This part closes either end of a ceiling-rail fire robot and carries a camera opening of 96 x 42 mm at 267 mm height, three M22 sensors up to 34 mm deep with nuts 31 mm over the corners, which should look 10 to 15° downward, and a small horn. Heights count from the robot's underside and lengths from its middle: the cover begins 296 mm out, where side panels lap over its flanks with their inner faces 186 mm from the middle plane at 195 mm height and about 150 mm at the foot, a 3 mm belly sheet closes it below, the frame inside reaches 325 mm, and water outlets 50 mm wide, with pins 65 mm across from 332 mm height up, pass over it with their ends at 306 mm. A foot glued inside its lower front is screwed to the belly sheet, and two tabs glued under its top are screwed to the frame, so the cover needs no screw holes of its own. It must not feed a fire, sees spray and knocks in handling, and is needed 120 times a year, the same piece for both ends.

At 120 a year a large injection mould does not pay, so the cover is vacuum-formed from PC-ABS of V0 grade over one milled tool, then trimmed, drilled and painted. The wall is 3 mm on average. The formed surface is nearly twice the opening that the sheet spans, so the sheet starts about 6 mm thick, and it is pre-stretched to keep the wall even.

Forming asks for a shape that leaves the tool along the robot's length. The flanks therefore narrow under the side panels, by 3° in the middle and about 2° near foot and top, and the outer edges have a 5 mm radius.

The front is made of flat facets, so that sensors and camera frame have flat seats. The main face leans back toward its foot by 51 mm in 228 mm, which turns the sensors 13° down without wedges. Their 22.5 mm holes are at 164, 108 and 75 mm height. The closest two leave room for the nuts. The horn has a 10 mm hole below them.

A trough along the top lets the outlets through. It is 68 mm wide where it is narrowest, with its floor at 303 mm or lower, so an outlet has 9 mm at each side and 3 mm below, and its pins pass above the trough's rounded edges.

CAD program (CadQuery, mm):

```python
"""End cover."""

import math
import cadquery as cq

SKIN = 3
SEAM = 0.4
SHELL_TOP, BELLY_T = 406, 3
BARREL_Y, BARREL_Z, BARREL_R = 189, 195, 1400  # widest line of the side, and its radius
LOWER_LEAN, LOWER_EDGE = 0.34, [(0, 163.5), (90, 161), (220, 155.5), (430, 147)]  # band under the crease: x, y at z = 0
UPPER_LEAN, UPPER_EDGE = 0.31, [(0, 155.5), (90, 155), (220, 152), (430, 143)]  # band over the barrel: x, y at the top
SHOULDER_X = 288
SHOULDER_Z = 333
SHOULDER_FALL = 0.2
BROW_LOW, BROW_SIDE, BROW_TOP = (419, 54, 228), (412, 142, 263), (405, 36, 309)
FACE_SIDE, FACE_FOOT = (394, 112, 125), (368, 62, 0)
CORNER_TIP, CORNER_TOP = (382, 188, 210), (394, 184, 288)
CORNER_KNEE, CREASE_END = (383, 132, 127), (337, 186, 104)
PANEL_T = 3
END_X, END_DRAFT, END_R = 296, 3, 5  # inner edge of the end covers, their draft under the side panels, radius of their edges
BACK = END_X - 30  # the core runs on to here
TROUGH_W, TROUGH_Z, TROUGH_DRAFT = 68, 303, 3  # way for the rail's outlets through the end covers
WINDOW_Z = 267
EYE = (96, 42)
EYE_R = 15
SENSOR_Z, SENSOR_D = (164, 108, 75), 22  # ranger, lamp, flame detector
HORN_Z, HORN_D = 20, 10


def facet(a, b, c, inside, wall=0):
    """The plane through three corners, looking away from the point inside, and set in by wall."""
    a, b, c = cq.Vector(a), cq.Vector(b), cq.Vector(c)
    normal = (b - a).cross(c - a).normalized()
    if normal.dot(cq.Vector(inside) - a) > 0:
        normal = normal * -1
    return cq.Plane(origin=a - normal * wall, normal=normal)


def window(length, width, radius):
    return cq.Sketch().rect(length, width).vertices().fillet(radius)


def leaning_band(edge, z, lean, wall):
    """A prism on the plan curve edge at height z, whose flank leans by lean a millimetre of height."""
    inset = wall * math.hypot(1, lean)
    curve = [(-x, y - inset) for x, y in edge[:0:-1]] + [(x, y - inset) for x, y in edge]
    outline = (
        cq.Workplane("XY", origin=(0, 0, z))
        .moveTo(*curve[0])
        .spline(curve[1:], includeCurrent=True)
        .lineTo(curve[-1][0], -200)
        .lineTo(curve[0][0], -200)
        .close()
    )
    rise = cq.Vector(0, lean, 1) * 500
    face = cq.Face.makeFromWires(outline.val()).translate(rise * -1)
    return cq.Workplane(obj=cq.Solid.extrudeLinear(face, rise * 2))


def flank(wall=0, draft=0):
    """All that lies between the middle plane and the +y side of the shell from BACK on, set in by wall. With draft it narrows from END_X on."""
    slope = math.tan(math.radians(draft))
    center = (-425, BARREL_Y - BARREL_R + slope * (END_X + 425), BARREL_Z)
    circle = cq.Workplane(cq.Plane(center, (0, -1, 0), (1, 0, 0))).circle(BARREL_R - wall)
    barrel = cq.Solid.extrudeLinear(cq.Face.makeFromWires(circle.val()), cq.Vector(1, -slope, 0) * 850)
    return (
        cq.Workplane(obj=barrel)
        .intersect(cq.Workplane("XY", origin=(BACK, 0, -60)).box(200, BARREL_Y + 60, SHELL_TOP + 120, centered=False))
        .intersect(leaning_band(LOWER_EDGE, 0, LOWER_LEAN, wall))
        .intersect(leaning_band(UPPER_EDGE, SHELL_TOP, -UPPER_LEAN, wall))
    )


def end_facets(wall=0):
    """The flat facets of the +x end, on its +y half: face, brow, cheek, corner, chin, temple and shoulder."""
    across = lambda p: (p[0], -p[1], p[2])
    corners = [(BROW_LOW, across(BROW_LOW), FACE_FOOT), (BROW_LOW, across(BROW_LOW), BROW_TOP), (BROW_LOW, BROW_SIDE, FACE_SIDE),
               (BROW_SIDE, CORNER_KNEE, CORNER_TIP), (FACE_FOOT, CORNER_TIP, CREASE_END), (BROW_TOP, BROW_SIDE, CORNER_TOP),
               ((SHOULDER_X, 0, SHOULDER_Z), (SHOULDER_X, 1, SHOULDER_Z), (SHOULDER_X + 1, 0, SHOULDER_Z - SHOULDER_FALL))]
    return [facet(*three, inside=(0, 0, 200), wall=wall) for three in corners]


def end_core():
    """The +x end of the shell, set in by the radius of its edges. It runs on past the cover's back and foot."""
    half = flank(PANEL_T + SEAM + END_R, END_DRAFT)
    for plane in end_facets(END_R) + [cq.Plane(origin=(END_X, 0, -12), normal=(0.1, 0, -1))]:
        half = half.cut(cq.Workplane(plane).rect(2000, 2000).extrude(1000))

    def trough_section(x):
        grow = 2 * (END_R + (x - END_X) * math.tan(math.radians(TROUGH_DRAFT)))
        return window(TROUGH_W + grow, 80 + grow, END_R + 4)

    start, end = BACK - 1, 430
    trough = (
        cq.Workplane("YZ", origin=(start, 0, TROUGH_Z + 40))
        .placeSketch(trough_section(start), trough_section(end).moved(cq.Location(cq.Vector(0, 0, end - start))))
        .loft(ruled=True)
    )
    return half.union(half.mirror("XZ")).cut(trough)


def shell_end(core, wall=0):
    """The body of the end cover, or with a wall the room in it."""
    skin = core.solids().val().shell([], END_R - wall, kind="arc")
    outside = max(skin.Shells(), key=lambda s: s.BoundingBox().DiagonalLength)
    return cq.Workplane(obj=cq.Solid.makeSolid(outside))


def on_facet(index, z):
    """The plane of the end's face (0) or brow (1), with its origin on the middle line at height z and its x across."""
    plane = end_facets()[index]
    x = plane.origin.x - (z - plane.origin.z) * plane.zDir.z / plane.zDir.x
    return cq.Plane((x, 0, z), (0, 1, 0), plane.zDir)


WINDOW = on_facet(1, WINDOW_Z)
FACE_HOLES = [*[(z, SENSOR_D + 0.5) for z in SENSOR_Z], (HORN_Z, HORN_D)]

core = end_core()
cover = (
    shell_end(core)
    .cut(shell_end(core, SKIN))
    .intersect(cq.Workplane("XY", origin=(END_X, -300, BELLY_T + SEAM)).box(200, 600, 500, centered=False))
)

# the window's outline is as it is seen along x
cover = cover.cut(
    cq.Workplane("YZ", origin=(WINDOW.origin.x + 6, 0, WINDOW_Z)).placeSketch(window(*EYE, EYE_R)).extrude(-18)
)
for z, d in FACE_HOLES:
    cover = cover.cut(cq.Workplane(on_facet(0, z)).circle(d / 2).extrude(-SKIN - 1))

result = cover
```
